Each folding propeller blade of a drone swings on a pivot held between two hub bars. At 6,600 rpm a blade pulls outward with 680 N.

Heights count from the floor of the lower bar's recess, all on one axis:

- Lower bar: a 5 mm recess up to 1.5; below the floor, a 3.2 mm hole through 1.5 mm of metal for an M3 × 5 screw from underneath.
- Nylon washer, 1.5 to 2.5; blade, bore 5.1 mm, 2.5 to 6.9; spring washer, to 7.5.
- Upper bar, 7.5 to 10.5: a 5 mm hole up to 9.0, then a pocket 8.3 × 5.7 mm with 2.15 mm corners.
- Nothing may stand above the upper bar.
- The pivot must not turn when the screw is tightened.
- Rain and salt air. 7,200 needed a year.

The pivot is a short headed pin, 7,200 times a year: a cold-heading job. 304 stainless forms well and stands up to rain; salt air may stain it.

The shank is 4.9 mm across and 9 mm long, from the recess's floor to the pocket's. The head, 8 × 5.4 × 1.5 mm, is trimmed to a rounded rectangle. It fills the pocket flush with 0.15 mm of play a side, so the pocket holds the pin against the screw's torque.

The M3 thread is tapped 5.5 mm deep in a hole of 7 mm; the screw reaches 3.5 mm in. The thread runs under the blade, so I check the hollow section there. The 680 N, spread over the blade's 4.4 mm, bends the pin with about 0.9 N m. On a section of 4.9 mm outside and 3 mm inside that is 90 MPa, under half of annealed 304's yield.

The part in build123d (millimetres):

```python
"""Blade pin."""

import math
from build123d import *

def both(points):
    """The points and their mirror images in x; a half outline becomes a whole one."""
    return [*points, *[(-p[0], *p[1:]) for p in reversed(points) if p[0]]]


def four(x, y, *radius):
    """The corners of a centred rectangle."""
    return both([(x, y, *radius), (x, -y, *radius)])


def slope(angle):
    return math.tan(math.radians(angle))


CUT = Mode.SUBTRACT
CENTRE = [(0, 0)]
PIVOT_D = 5
BLADE_ROOT_T = 4.4
BAR_T = 3
PIVOT_HEAD = four(4, 2.7, 2)
PIVOT_HEAD_H = 1.5
PIVOT_SINK = 1.5
PIVOT_PLAY = 0.1
PIVOT_TAP = 5.5
BLADE_WASHER = (5.3, 10, 1)
WAVE_GAP = 0.6
BLADE_Z = BAR_T + BLADE_WASHER[2] + BLADE_ROOT_T / 2
UPPER_BAR_Z = BLADE_Z + BLADE_ROOT_T / 2 + WAVE_GAP
PIVOT_L = UPPER_BAR_Z + BAR_T - PIVOT_HEAD_H - PIVOT_SINK


def shrunk(points, by):
    """The corners of an outline, (x, y) or (x, y, radius), moved inward."""
    corners = [Vector(p[0], p[1]) for p in points]
    sides = [(b - a).normalized() for a, b in zip(corners, corners[1:] + corners[:1])]
    hand = math.copysign(1, sum(corners[k - 1].cross(c).Z for k, c in enumerate(corners)))
    moved = []
    for k, point in enumerate(points):
        a, b = sides[k - 1], sides[k]
        corner = corners[k] + Vector(0, 0, hand).cross(a + b) * (by / (1 + a.dot(b)))
        radius = [max(r - by * math.copysign(1, a.cross(b).Z * hand), 0.2) for r in point[2:]]
        moved.append((corner.X, corner.Y, *radius))
    return moved


def outline(points, plane=Plane.XY, inset=0):
    """A sketch with these corners, rounded where they have a radius."""
    corners = shrunk(points, inset)
    if sum(a[0] * b[1] - a[1] * b[0] for a, b in zip(corners, corners[1:] + corners[:1])) < 0:
        corners.reverse()
    with BuildSketch(plane) as sketch:
        Polygon(*[c[:2] for c in corners], align=None)
        for x, y, radius in (c for c in corners if len(c) > 2):
            fillet(sketch.vertices().sort_by_distance((x, y, 0))[0], radius)
    return sketch.sketch


def prism(points, z0, z1, taper=0, inset=0, mode=Mode.ADD, plane=Plane.XY):
    """Extrudes an outline from z0 to z1; its sides lean in by the taper."""
    with BuildPart(mode=Mode.PRIVATE) as body:
        extrude(outline(points, plane.offset(z0), inset), z1 - z0, dir=plane.z_dir)
        if taper:
            sides = [face for face in body.faces() if abs(face.normal_at().dot(plane.z_dir)) < 0.5]
            draft(sides, plane.offset(z0), taper if z1 > z0 else -taper)
    return body.part if mode == Mode.PRIVATE else add(body.part, mode=mode)


def pegs(places, d, z0, z1, taper=0, mode=Mode.ADD, plane=Plane.XY):
    """Round bosses, d across at z0, that narrow toward z1 by the taper."""
    height = abs(z1 - z0)
    with Locations(*[plane.location * Location((x, y, (z0 + z1) / 2), (0 if z1 > z0 else 180, 0, 0)) for x, y in places]):
        return Cone(d / 2, d / 2 - height * slope(taper), height, mode=mode) if taper else Cylinder(d / 2, height, mode=mode)


def holes(places, d, z0, z1, taper=0, plane=Plane.XY):
    pegs(places, d, z0, z1, taper, CUT, plane)


with BuildPart() as pin:
    pegs(CENTRE, PIVOT_D - PIVOT_PLAY, 0, PIVOT_L)
    prism(PIVOT_HEAD, PIVOT_L, PIVOT_L + PIVOT_HEAD_H)
    holes(CENTRE, 3, 0, PIVOT_TAP)  # M3
    holes(CENTRE, 2.5, 0, PIVOT_TAP + 1.5)

result = pin.part
```
